Needed: the piece that turns a piston's axial stroke into the equal radial travel of three gripper jaws, 120° apart. Height zero is the top of the wall that guides it; sizes in mm.

- Stroke 4.2 upward, which opens the jaws.
- Guide: anodised hole 5.975, from -6 to 0, with a rod seal in it.
- Piston: 6.0 socket with its floor at -13.7 when down, clamped by an M3 screw that enters 6.
- Chamber: 9.5 across, with a pocket 6.0 wide to r 12.5 at each jaw; cover at 9.9.
- Jaw feet stand from 2.5 to 7.5. Each has a T-groove sloping 30° toward the axis as it rises: 6 wide, 1.6 deep, throat 3.2, lips 1.5. When down, its outer wall passes r 8.65 at height 2.5.
- Jaws are hooked on by pressing this piece down.
- Thrust 220 N up, 200 N down; centring within 0.02.
- Greased; 3,000 a year.

Centring depends on shaft and wedges sharing one axis, so they are one piece of C45. It is turned, milled to three arms, hardened, then ground on shaft and wedges. The shaft is 5.965 mm, for 0.01 mm of play in the guide, with an undercut below the head for the wheel.

Each 5.2 mm arm ends in a hook 1.5 mm thick, which has 0.1 mm of play in the jaw's groove. A 2.9 mm web carries it through the throat, and flutes 2 mm wide on either side take the jaw's lips. The outer face pushes the jaw out; the two inner strips pull it in.

The head is 5 mm high and sits 0.4 mm above the wall, so after a 4.2 mm stroke it still clears the cover by 0.3 mm. Lead-ins round the hook's lower end guide it into the grooves. The M3 thread is 7 mm deep for a screw that enters 6.

The part in build123d (millimetres):

```python
"""Wedge cam: z up from the underside of its head, which is at the brief's height 0.4 when down.

The constants that end in _Z count from the gripper's base instead, 24.5 below the brief's height zero.
"""

import math
from build123d import *

M3 = (3, 0.5, 2.5)
DRILL_POINT = 118
EDGE = 0.3  # lead-in chamfers and broken edges
MOUTH = 0.2  # chamfer at the mouths of holes and slots
JAW_ANGLES = (270, 30, 150)
ANODISE = 0.025  # what the coat takes from each bore and slot
RING_Z = 1.5
WALL_Z, WALL_T = 18.5, 6  # cross wall between cylinder and cam chamber, which guides the rod
ROD_HOLE_D, ROD_PLAY = 6, 0.01  # each shaft is ground to this play in its anodised guide
CHAMBER_Z = WALL_Z + WALL_T
SLOT_Z = 27
SLOT_H = 5
WEDGE_ANGLE, PISTON_STROKE = 30, 4.2
SLOPE, WEDGE_COS = math.tan(math.radians(WEDGE_ANGLE)), math.cos(math.radians(WEDGE_ANGLE))
JAW_R = 5.75  # inner end when closed: the nominal 6, less overtravel
FOOT_H = 4.93
GROOVE_X = 2.9  # where the T-groove's floor leaves the underside; at the top it runs out into the neck's inner end
GROOVE_T = 1.6
CAP_T = 3
RING_T = 1
CAP_Z = RING_Z + RING_T
PISTON_Z = CAP_Z + CAP_T
PISTON_H = WALL_Z - PISTON_Z - PISTON_STROKE
SOCKET_DEPTH = 3.5
CAM_Z, CAM_H = CHAMBER_Z + 0.4, 5  # clear of the cross wall and the end plate at the piston's stops
ARM_ANGLES = tuple((angle - JAW_ANGLES[0]) % 360 for angle in JAW_ANGLES)
ARM_W, ARM_R, ARM_ROOT = 5.2, 9.3, 3  # the arms enter their pockets however the cam is turned in its play
HOOK_T, WEB_W, FLUTE_W = 1.5, 2.9, 2  # the jaw's lips run in a flute on each side of the web
LEAD_DEPTH, LEAD_RUN = 0.9, 0.7  # the lead-in at each flute's lower mouth: its cone's depth, and its run along the web
SHAFT_D, SHAFT_LEAD = ROD_HOLE_D - ANODISE - ROD_PLAY, 0.8
UNDERCUT_D, UNDERCUT_W = 5.6, 0.7  # run-out for the grinding wheel
SHAFT_THREAD, SHAFT_DRILL = 7, 8.5
SHAFT_L = CAM_Z - (PISTON_Z + PISTON_H - SOCKET_DEPTH)
JAW_Z = SLOT_Z + (SLOT_H - FOOT_H) / 2
WEDGE_R = JAW_R + GROOVE_X + (JAW_Z - CAM_Z) * SLOPE - (GROOVE_T - HOOK_T) / 2 / WEDGE_COS  # wedge face, at z = 0
HOOK_R = WEDGE_R - HOOK_T / WEDGE_COS  # the hook's inner face, at z = 0


def point_length(d):
    """Length of a twist drill's point."""
    return d / 2 / math.tan(math.radians(DRILL_POINT / 2))


def wedge_plane(x):
    """The sloped plane through (x, 0, 0): its x runs up the slope, its z outward."""
    return Plane((x, 0, 0), x_dir=(-SLOPE, 0, 1), z_dir=(1, 0, SLOPE))


def tapped_hole(thread, depth, drilled, mouth=None, flat=False):
    """The room of a blind tapped hole with a chamfered mouth, down from z = 0."""
    r, core = thread[0] / 2, thread[2] / 2
    sink = mouth / 2 - r if mouth else MOUTH
    tip = drilled + (0 if flat else point_length(2 * core))
    with BuildPart(mode=Mode.PRIVATE) as hole:
        with BuildSketch(Plane.XZ):
            Polygon((0, -tip), (core, -drilled), (core, -depth), (r, -depth), (r, -sink), (r + sink, 0), (0, 0), align=None)
        revolve(axis=Axis.Z)
    return hole.part


def cam_star():
    """The cam's three-armed head, seen along its shaft."""
    with BuildSketch(mode=Mode.PRIVATE) as star:
        with PolarLocations(ARM_R / 2, 3):
            Rectangle(ARM_R, ARM_W)
        fillet(star.vertices().sort_by_distance((0, 0, 0))[:3], ARM_ROOT)
    return star.sketch


r = SHAFT_D / 2
star = cam_star()
bolt_hole = tapped_hole(M3, SHAFT_THREAD, SHAFT_DRILL)
with BuildPart() as cam:
    # Three-armed head
    extrude(star, amount=CAM_H)

    # Each arm ends in a wedge face, with a flute on either side behind it
    for angle in ARM_ANGLES:
        face = Plane(Rot(0, 0, angle) * wedge_plane(WEDGE_R).location)
        with BuildSketch(face):
            Rectangle(4 * CAM_H, 2 * ARM_W)
        extrude(amount=CAM_H, mode=Mode.SUBTRACT)
        with BuildSketch(face.offset(-HOOK_T)):
            with GridLocations(0, WEB_W + ARM_W, 1, 2):
                Rectangle(4 * CAM_H, ARM_W)
        extrude(amount=-FLUTE_W, mode=Mode.SUBTRACT)

        # Lead-ins all round the hook's lower end: at its tip, its sides, and the mouths of both flutes
        with BuildSketch(Plane.XZ.rotated((0, 0, angle))):
            with Locations((ARM_R, 0)):
                RegularPolygon(EDGE, 4)
        extrude(amount=ARM_W, both=True, mode=Mode.SUBTRACT)
        with BuildSketch(Plane.YZ.rotated((0, 0, angle)).offset(HOOK_R - LEAD_DEPTH)):
            with GridLocations(ARM_W, 0, 2, 1):
                RegularPolygon(EDGE, 4)
        extrude(amount=ARM_W, mode=Mode.SUBTRACT)
        for side in (-1, 1):
            with BuildSketch(Plane.XY.rotated((0, 0, angle))):
                with Locations((HOOK_R + EDGE, side * ((WEB_W + ARM_W) / 2 - EDGE))):
                    RectangleRounded(2 * LEAD_DEPTH + LEAD_RUN, ARM_W, LEAD_DEPTH, align=(Align.MAX, Align.CENTER))
            extrude(amount=LEAD_DEPTH - 0.1, taper=45, mode=Mode.SUBTRACT)

    # Shaft, which is the piston rod
    with BuildSketch(Plane.XZ):
        Polygon((0, -SHAFT_L), (r - EDGE, -SHAFT_L), (r, SHAFT_LEAD - SHAFT_L), (r, -UNDERCUT_W),
                (UNDERCUT_D / 2, -UNDERCUT_W), (UNDERCUT_D / 2, 0), (0, 0), align=None)
    revolve(axis=Axis.Z)
    with Locations(Pos(0, 0, -SHAFT_L) * Rot(180, 0, 0)):
        add(bolt_hole, mode=Mode.SUBTRACT)

result = cam.part
```
